- Lands on a tube's neck, centres it and holds it down while a filling needle passes through.
- Datum: underside of the sprung bar that carries it, on the needle's axis; Z up.
- Bar: 12 thick, with a 12.03 hole through it; neighbours 37.5 away.
- Tube neck: 7 outside, 5 inside. It may lean about 0.9 off the axis.
- Needle: 3.2 across. Its tip parks at Z 19 and must never touch this part; a parked tip should be shielded from knocks.
- At the bottom of the dive another part comes down to Z 45.
- Load: up to 7 N on each neck.
- Drips of salt buffer fall from the tip; wiped daily.
- Needed: 300 a year.

A cone centres the neck without needing a close fit. It opens to 13 across at 60°, so it catches a 7 mm neck up to 3 off the axis, over three times the expected lean. The neck settles about 5 above the mouth, before the cone narrows to 6.

That 6 mm throat is under 1.5 long and clears the needle by 1.4 all round. Above it the bore widens to 8, giving the parked tip 2.4, so a hanging drop has room. The bush reaches Z 26, which hides the tip by 7 and still leaves 19 below the part that comes down.

It is turned from 316 because buffer drips on it. A flange 17 across and 4 thick bears on the bar's underside and takes the push from the neck. The 12 mm shank goes up through the hole, and its upper 16 mm is threaded M12 × 1 for a thin nut.

The model, in OpenSCAD:

```openscad
// Centring bush.

$fn = 96;

DRILL_ANGLE = 140;

CONE_D = 13;
CONE_ANGLE = 60;
CONE_FLANGE_D = 17;
CONE_FLANGE_T = 4;
CONE_THREAD = 12;
CONE_L = 26;
CONE_WAY = 6;
CONE_THROAT = 3.5;
CONE_RELIEF = 8;

// The two points of a chamfered end, in rising order; way is -1 at the lower end and 1 at the upper.
function tube_end(d, z, way, chamfer) =
    way < 0 ? [[d - 2 * chamfer, z], [d, z + chamfer]]
            : [[d, z - chamfer], [d - 2 * chamfer, z]];

// Height of a cone from its tip to the diameter d.
function point(d, angle = DRILL_ANGLE) = d / 2 / tan(angle / 2);

// (diameter, z) points, up the outside and back down the bore
outside = [
    each tube_end(CONE_FLANGE_D, -CONE_FLANGE_T, -1, 0.3),
    [CONE_FLANGE_D, 0],
    [CONE_THREAD, 0],
    each tube_end(CONE_THREAD, CONE_L, 1, 1)
];
inside = [
    [CONE_RELIEF, CONE_L],
    [CONE_RELIEF, CONE_THROAT + point(CONE_RELIEF - CONE_WAY)],
    [CONE_WAY, CONE_THROAT],
    [CONE_WAY, point(CONE_D - CONE_WAY, CONE_ANGLE) - CONE_FLANGE_T],
    [CONE_D, -CONE_FLANGE_T]
];

// Half section of a round piece, from its (diameter, z) points.
module half_section(corners) {
    polygon([for (p = corners) [p[0] / 2, p[1]]]);
}

rotate_extrude()
    half_section(concat(outside, inside));
```
